The left end of a laser cutter's moving bridge needs a cover that people can brush against safely. Datum: cabinet side face (x = 0, inward positive), rear face of the mounting plate (y = 0, forward positive), cabinet rim top (z = 0).

- Mounting plate: M5 threads at (x, z) = (135, 58), (135, 303), (60, 303). Four M6 screw heads project from it at x = 67 and 93, z = 52 and 102.
- A bracket fixed inside the cover has its back at x = -8.5, y = 172.
- The bridge's plate reaches forward to y = 210.
- Beam and bellows enter from the inner side, up to z = 328.
- Two lower bellows run front to rear below it, x = 20 to 175, up to z = 26.
- It must clear the rim while moving at 40 m/min.
- 120 a year.

The beam enters from one side and the bridge stands below, so the cover is a hood open at its inner side and bottom. It measures 172 x 215 x 354 mm, in 1.52 mm DC01, laser cut, folded, welded at its corners and powder coated.

The outer wall rolls into the roof with a 30 mm radius, so the edge people brush against is round. The curve begins level with the top of the bellows.

The lower edge runs 4 mm above the rim. The front and rear cheeks are cut away up to z = 28, which leaves the lower bellows 2 mm. A larger opening in the rear cheek clears the four screw heads, so the cheek lies flat on its plate.

A 10 mm strip is missing along the rear cheek's inner edge. It gives the press brake's ram room for the last folds. The three fixing holes are 6.6 mm, to take up folding error.

The part in build123d (millimetres):

```python
"""Shoulder cover left.

Drawn in the machine's axes: X to the right, Y to the rear, Z up. The brief's datum lies at X = -500, Y = 268.04, Z = 522.
The cover is built on the right side (X positive) and mirrored at the end.
"""

from types import SimpleNamespace
from build123d import *

SHEET, PLATE, THICK = 1.52, 3.04, 4.76  # covers; brackets and slats; what is tapped M4. The inside bend radius is one thickness
WIDE_CLEARANCE = {4: 5.5, 5: 6.6, 6: 7.6}  # in folded and welded sheet
DECK = 550
STOP_AT = (145, 770)
BED_TOP = 435
RAIL_20 = SimpleNamespace(w=20, h=17.5, waist=14.6, screw=5, hole=6, head=9.5, sink=8.5, top=30, gap=4.6, block_w=44, block_l=77.5, steel_l=50.5, holes=(36, 32), deep=6)
RAIL_PAD_H = 61
Y_RAIL_Z = BED_TOP + RAIL_PAD_H
SADDLE_Z = Y_RAIL_Z + RAIL_20.top
SADDLE_T = 18
UPRIGHT_X = 420
UPRIGHT_WEB = 50
UPRIGHT_FLANGE = 14
UPRIGHT_Z = SADDLE_Z + SADDLE_T
TOW_Z, TOW_Y = UPRIGHT_Z + UPRIGHT_FLANGE, (146, 244)  # the Y chain's bracket lies on the right upright's foot
BEAM_Y = (140, 248)
BEAM_Z = 660
LIP = 17
UPRIGHT_Y = (BEAM_Y[0] - LIP, BEAM_Y[1] + LIP)
SHOULDER_X, SHOULDER_Y, SHOULDER_TOP, SHOULDER_R = (338, 510), (55, UPRIGHT_Y[1] + PLATE + SHEET), 880, 30
Y_BELLOWS_X = (325, 480)
RIGHT = (1, 0, 0)
REAR = (0, 1, 0)
SIDES = (-1, 1)
CUT = Mode.SUBTRACT


def mid(span):
    return (span[0] + span[1]) / 2


def frame(origin, x, z):
    return Plane(origin, x_dir=x, z_dir=z).location


def facing(way, points):
    """Places whose Z points that way: where screw heads bear, or holes begin."""
    return [Plane(p, x_dir=REAR if way[0] else RIGHT, z_dir=way).location for p in points]


def lifted(places, height):
    return [p * Pos(0, 0, height) for p in places]


def block(x, y, z, mode=Mode.ADD):
    with Locations((mid(x), mid(y), mid(z))):
        Box(abs(x[1] - x[0]), abs(y[1] - y[0]), abs(z[1] - z[0]), mode=mode)


def rounds(places, d, span, mode=Mode.ADD):
    with Locations(*lifted(places, mid(span))):
        Cylinder(d / 2, abs(span[1] - span[0]), mode=mode)


def holes(places, d, depth, start=0):
    rounds(places, d, (-start, -start - depth), CUT)


def outline(points):
    """A closed outline; a third number rounds that corner."""
    area = sum(a[0] * b[1] - a[1] * b[0] for a, b in zip(points, [*points[1:], points[0]]))
    with BuildSketch() as sketch:
        Polygon(*[p[:2] for p in (points if area > 0 else points[::-1])], align=None)
        for u, v, *radius in points:
            if radius:
                fillet(sketch.vertices().sort_by_distance((u, v, 0))[0], radius[0])
    return sketch.sketch


def window(u, v, radius):
    return outline([(u[0], v[0], radius), (u[1], v[0], radius), (u[1], v[1], radius), (u[0], v[1], radius)])


def prism(axis, sketch, span, mode=Mode.ADD):
    """The sketch, drawn in the two other coordinates, extruded along that axis."""
    plane = {"x": Plane.YZ.offset(min(span)), "y": Plane.XZ.offset(-max(span)), "z": Plane.XY.offset(min(span))}[axis]
    extrude(plane * sketch, abs(span[1] - span[0]), dir=plane.z_dir, mode=mode)


def folded(points, t=SHEET, r=None):
    """Section of a folded sheet: the metal lies to the left of the line through the points."""
    r, line = r or t, [Vector(*p) for p in points]
    normals = [Vector(0, 0, 1).cross(b - a).normalized() for a, b in zip(line, line[1:])]
    near, far = [], []
    for p, a, b in zip(line, [normals[0], *normals], [*normals, normals[-1]]):
        q, turn = p + (a + b) * (t / (1 + a.dot(b))), a.cross(b).Z
        radii = ((), ()) if abs(turn) < 1e-6 else ((r + t,), (r,)) if turn > 0 else ((r,), (r + t,))
        near.append((p.X, p.Y, *radii[0]))
        far.append((q.X, q.Y, *radii[1]))
    return outline(near + far[::-1])


SHOULDER_BOLTS = {s: facing(REAR, [(s * x, SHOULDER_Y[1], z) for x, z in ((365, 580), (365, 825), (440, 825))]) for s in SIDES}
STOP_BUTTON = frame((SHOULDER_X[1], *STOP_AT), REAR, RIGHT)


def shoulder_cover(towing):
    (inner, outer), (front, rear), bend = SHOULDER_X, SHOULDER_Y, 2 * SHEET
    spring = SHOULDER_TOP - SHOULDER_R
    with BuildPart() as cover:
        for wall in ((front, front + SHEET), (rear - SHEET, rear)):  # the cheeks follow the rolled top
            prism("y", outline([(inner, SADDLE_Z), (outer, SADDLE_Z), (outer, SHOULDER_TOP, SHOULDER_R), (inner, SHOULDER_TOP)]), wall)
        block((outer - bend - SHEET, outer), SHOULDER_Y, (SADDLE_Z, SHOULDER_TOP), CUT)
        prism("z", folded([(inner, front), (outer, front), (outer, rear), (inner, rear)]), (SADDLE_Z, spring))
        prism("y", folded([(outer, SADDLE_Z), (outer, SHOULDER_TOP), (inner, SHOULDER_TOP)], r=SHOULDER_R - SHEET), (front + bend, rear - bend))
        block((inner, outer - SHOULDER_R - 2), (front + SHEET + 0.2, rear - SHEET - 0.2), (SHOULDER_TOP - SHEET, SHOULDER_TOP))
        block((inner, Y_BELLOWS_X[1] + 3), SHOULDER_Y, (SADDLE_Z, DECK), CUT)  # the bellows pass under the cheeks
        block((UPRIGHT_X - UPRIGHT_WEB / 2, outer - 12), (rear - SHEET, rear), (SADDLE_Z, BEAM_Z), CUT)  # for screw heads, and on the right cover for leads too
        block((inner, inner + 10), (rear - SHEET, rear), (DECK, SHOULDER_TOP), CUT)  # the rear cheek clears the brake's ram
        holes(SHOULDER_BOLTS[1], WIDE_CLEARANCE[5], SHEET)
        if towing:  # the right cover only: it straddles a cable chain's bracket, and carries a stop button
            holes([STOP_BUTTON], 22.3, SHEET)  # IEC 60947-5-1, size 22
            prism("x", window((TOW_Y[0] - 3, TOW_Y[1] + 3), (BED_TOP, TOW_Z + THICK + 3), 3), (outer - SHEET, outer), CUT)
    return cover.part


piece = shoulder_cover(False)

with BuildPart() as other:
    add(piece.mirror(Plane.YZ))

result = other.part
```
